- Handle across the front of a granulator's hopper. One person tilts the hopper back by it and pulls it shut again, several times a week.
- Datum: the hopper's flat front face.
- Two steel cheeks hold it, one at each end. Their inner faces are 410 mm apart, and the handle's axis is 47 mm in front of the datum.
- Gloved fingers must pass between handle and hopper: 35 mm clear.
- It sits 1.25 m above the floor, so people will also push the machine by it, up to 800 kg on castors. Allow 500 N at mid-length.
- The coiled mains cable is tied to it.
- Workshop air, plastic dust. 150 a year.

A round tube suits the hand and needs only a saw cut. I choose 22 x 2 mm in S235, 410 long, so that it fits between the cheeks and is welded to them. The cheeks also close its ends, which leaves no open edge for a hand to find.

The diameter follows from the finger room: 47 less half of 22 leaves 36 mm to the hopper, just over the 35 asked. A thicker tube would soon eat that up.

It is strong enough even if the welds are counted as mere supports. 500 N in the middle of 410 mm bends it with 500 x 410 / 4 = 51 N·m, and 51,250 / 577 mm³ = 89 N/mm², well under the 235 at which the steel yields. It is painted.

The part in FreeCAD (millimetres):

```python
"""Grip. Its axis is z, with z = 0 at one cheek's inner face; the hopper's front face, the datum, is 47 mm from the axis."""

import FreeCAD as App
import Part
from FreeCAD import Vector

SHEET = 2
HOPPER_HALF = 205
GRIP_D = 22
bore = GRIP_D - 2 * SHEET
length = 2 * HOPPER_HALF

outer = Part.makeCylinder(GRIP_D / 2, length)
inner = Part.makeCylinder(bore / 2, length)

result = outer.cut(inner)
Part.show(result)
```
